- Covers the clean-out opening under a screw conveyor's tube, and keeps hands from the screw. It must need a tool to open.
- Datum: the tube's foot, z up the tube; angles from the underside.
- Tube: 114 mm outside diameter. Opening: 44 mm wide, from z = 19 to 119, with 10 mm corners.
- A foot flange of 160 mm diameter ends at z = 8.
- Two M6 studs stand radially on the tube at ±40°, z = 69, 16 mm long, with 7.5 mm weld feet. Washers are 12 mm across.
- Between door and tube lies a soft sponge lining, 3 mm free, to be squeezed to 2.
- Load: a shallow head of powder or wash water. Food contact; opened at each cleaning; 300 a year.

The lining needs even pressure, so the door follows the tube: 2 mm 304 rolled to an inside radius of 59 mm, which is the tube's 57 plus the squeezed lining. It is cut flat by laser first, and polished.

It is 118 mm long, from z = 10 to 128. That laps the opening by 9 mm at each end and leaves 2 mm to the flange. Round the tube it spans 112°, well past both studs.

The studs point 80° apart, so a rigid door with closed holes could not be lifted off them. Instead each stud sits in an 8 mm notch that is open to the door's side edge. The door then pulls off square to the tube once nuts and washers are off. The notch clears the weld foot, and the 12 mm washer bridges it. Between notch and opening about 13 mm of lining still seals. Lock nuts on the studs make a spanner necessary.

CAD program (CadQuery, mm):

```python
"""Door. z runs up the tube, with z = 0 at the door's mid-length, 69 mm from the tube's foot; +x points out from the tube's underside."""

import math

import cadquery as cq

TUBE_D = 114
TUBE_R = TUBE_D / 2
DOOR_L, DOOR_ARC, DOOR_T, DOOR_STUD_ANGLE, DOOR_NOTCH = 118, 112, 2, 40, 8  # it guards the screw, so its nuts need a spanner
LINING_SET = 2
radius = TUBE_R + LINING_SET
thickness = DOOR_T

outer = radius + thickness
c = math.cos(math.radians(DOOR_ARC / 2))
s = math.sin(math.radians(DOOR_ARC / 2))

shell = (
    cq.Workplane("XY")
    .moveTo(radius * c, -radius * s)
    .threePointArc((radius, 0), (radius * c, radius * s))
    .lineTo(outer * c, outer * s)
    .threePointArc((outer, 0), (outer * c, -outer * s))
    .close()
    .extrude(DOOR_L / 2, both=True)
)

notch = (
    cq.Workplane("YZ")
    .center(TUBE_R / 2, 0)
    .slot2D(TUBE_R + DOOR_NOTCH, DOOR_NOTCH)
    .extrude(TUBE_D)
    .rotate((0, 0, 0), (0, 0, 1), DOOR_STUD_ANGLE)
)

result = shell.cut(notch).cut(notch.mirror("XZ"))
```
